- Spreads a hip drive's push over the front of the left thigh: 71 N peak, backward through a pad or forward through a strap.
- Datum: back face of the drive's rod; X outward, Y up, Z forward.
- The rod is 26 mm wide, its bevelled end at Y −38.5. It has M3 threads at Y −18 and 7. The plate must be adjustable 20 mm downward.
- Behind: a 7 mm foam pad, curved about a vertical axis at Z −106, front radius 99.8. No screw may press into it.
- Inner end: 38 × 1.5 mm webbing, looped through near X −54.
- Outer end: a metal strap ring, bar 3.2 mm thick, near X 52. It is unhooked by hand each time, but mustn't drop out when slack.
- Sweat and rain; 8,000 a year.

The plate needs stiffness with some spring, and moulded PA6-GF30 has both. It is 131 × 85 mm and 2.2 mm thick, curved to the pad.

A raised track takes the rod with 0.25 mm a side, so the rod can't swivel. Its floor has a slot 3.2 mm wide, from Y −19.5 to 28.5. The two screws, 25 mm apart, reach its ends after exactly 20 mm of travel. Their heads lie in a pocket behind the floor, clear of the pad.

The webbing passes a slot 40.6 × 4.2 mm. At the outer end a hook, 24 mm high, leaves 4 mm for the ring. A nub on a sprung tongue narrows its mouth to 2.8 mm, so the 3.2 mm bar clicks past and stays. A blade of the mould's core forms the hook's underside. Slanted vee grooves, 0.7 mm deep, cover both wings.

The model, in CadQuery:

```python
"""Thigh plate left."""

import math
import cadquery as cq

CUFF_Z = 48
MOULD_DRAFT = 1
ROD_W = 26
SLIDE, SLIDE_SCREWS, TRACK_FLOOR = 20, (30, 55), 1.7
PLATE_ARC, PLATE_OUT, PLATE_T, PLATE_HALF, PLATE_H = -106, 102, 2.2, 65.5, 85
SLOT_X = -56.2
SIDES = (-1, 1)


def shape(points, z=0):
    """A closed outline through the corners (x, y) or (x, y, radius), at the height z."""
    outline = cq.Workplane("XY", origin=(0, 0, z))
    spots = [cq.Vector(p[0], p[1], 0) for p in points]
    for i, (p, here) in enumerate(zip(points, spots)):
        back = (spots[i - 1] - here).normalized()
        ahead = (spots[(i + 1) % len(spots)] - here).normalized()
        r, half = p[2] if len(p) > 2 else 0, back.getAngle(ahead) / 2
        leg = r / math.tan(half)
        start, end = here + back * leg, here + ahead * leg
        outline = outline.lineTo(start.x, start.y) if i else outline.moveTo(start.x, start.y)
        if r:
            middle = here + (back + ahead).normalized() * (r / math.sin(half) - r)
            outline = outline.threePointArc((middle.x, middle.y), (end.x, end.y))
    return outline.close()


def field(x0, x1, y0, y1, r=0, z=0):
    return shape([(x0, y0, r), (x1, y0, r), (x1, y1, r), (x0, y1, r)], z)


def both_sides(points):
    """An outline that is symmetric about x = 0, from its right half."""
    return [*points, *[(-p[0], *p[1:]) for p in reversed(points) if p[0]]]


def thigh_arc(inner, outer):
    """A shell round the thigh's axis."""
    return cq.Workplane("XZ").center(0, PLATE_ARC).circle(outer).circle(inner).extrude(60, both=True)


def on_plate(r, x):
    """A point (X, Z) on a circle about the plate's axis."""
    return x, PLATE_ARC + math.sqrt(r * r - x * x)


def plate_groove(way, high):
    """A vee groove that falls away from the track; its line has the height high at X 20.5, 4 mm beside the track."""
    slope, first, last = 1.2, 20.5, 41.5 if way > 0 and 10 < high < 39 else 45  # they stop short of the hook's catch
    x0, x1 = max(first, first + (high - 36.5) / slope), min(last, first + (high + 39.5) / slope)
    sections = []
    for x in (x0, (x0 + x1) / 2, x1):
        y, z = high - slope * (x - first), on_plate(PLATE_OUT, x)[1]
        corners = [(y - 1.8, z + 0.3), (y - 0.3, z - 0.7), (y + 0.3, z - 0.7), (y + 1.8, z + 0.3)]
        sections.append(cq.Wire.makePolygon([cq.Vector(way * x, *c) for c in corners], close=True))
    return cq.Workplane(obj=cq.Solid.makeLoft(sections))


HOOK_FIELD, HOOK_GAP = (48, 54.2, 12), 4  # under the hook's roof: X from, to, half height; and its height over the plate
NUB_AT, NUB_D, NUB_H = (45.8, 2), 3, 1.2  # on a sprung tongue, it narrows the hook's mouth to less than the ring's thickness


def hook_window():
    x0, x1, half = HOOK_FIELD
    room = field(x0 - 1, x1, -half - 1, half + 1, z=-28).extrude(22, taper=MOULD_DRAFT)
    return room.intersect(thigh_arc(80, PLATE_OUT + HOOK_GAP))


def make_thigh_plate_left():
    inner, end, (x0, x1, half), (nub_x, nub_y) = PLATE_OUT - PLATE_T, -PLATE_H / 2, HOOK_FIELD, NUB_AT
    blank = field(-PLATE_HALF, PLATE_HALF, end, -end, 20, -34).extrude(40, taper=0.6)
    plate = thigh_arc(inner, PLATE_OUT).intersect(blank)
    for way in SIDES:
        for i in range(11):
            plate = plate.cut(plate_groove(way, 60.5 - 8.3 * i))

    # track for the rod
    track = shape(both_sides([(16.3, end + 0.8, 11), (16.3, 37, 3)]), -8).extrude(10, taper=2)
    plate = plate.union(track.cut(thigh_arc(80, inner + 1)))
    plate = plate.cut(shape(both_sides([(ROD_W / 2 + 0.25, end + 3.2, 4), (ROD_W / 2 + 0.25, 45)])).extrude(3))

    # hollow under the track, wider at its mouth by the draft
    depth = 7.3
    flare = depth * math.tan(math.radians(MOULD_DRAFT))
    mouth = both_sides([(13.5 + flare, end + 3.5 - flare, 8 + flare), (13.5 + flare, 34.5 + flare, 2 + flare)])
    plate = plate.cut(shape(mouth, -TRACK_FLOOR - depth).extrude(depth, taper=MOULD_DRAFT))

    plate = plate.cut(
        field(-1.6, 1.6, SLIDE_SCREWS[0] - CUFF_Z - 1.5, SLIDE_SCREWS[1] - CUFF_Z + SLIDE + 1.5, 1.55, -3).extrude(4)
    )
    plate = plate.cut(field(SLOT_X, SLOT_X + 4.2, -20.3, 20.3, 0.8, -28).extrude(14))

    # hook for the strap's ring
    nose = [(x0 - 0.3, 4 - half, 1.5), (x0 + 3.7, -half, 1.5), (x1 + 3.4, -half)]
    hook = shape([*nose, *[(p[0], -p[1], *p[2:]) for p in reversed(nose)]], -26).extrude(22, taper=MOULD_DRAFT)
    plate = plate.union(hook.intersect(thigh_arc(inner + 1, PLATE_OUT + HOOK_GAP + 2.3)))
    nub = (
        cq.Workplane("XZ", origin=(0, nub_y, 0))
        .center(*on_plate(PLATE_OUT + NUB_H - NUB_D / 2, nub_x))
        .circle(NUB_D / 2)
        .extrude(2, both=True)
    )
    plate = plate.union(nub).cut(hook_window())
    slit, tip = nub_x - 1.6, nub_y + 2.3
    tongue = [
        (slit, -half - 0.7, 0.5),
        (slit, tip),
        (x0, tip),
        (x0, tip + 1.2),
        (slit - 1.2, tip + 1.2),
        (slit - 1.2, -half - 0.7, 0.5),
    ]
    return plate.cut(shape(tongue, -18).extrude(8))


result = make_thigh_plate_left()
```
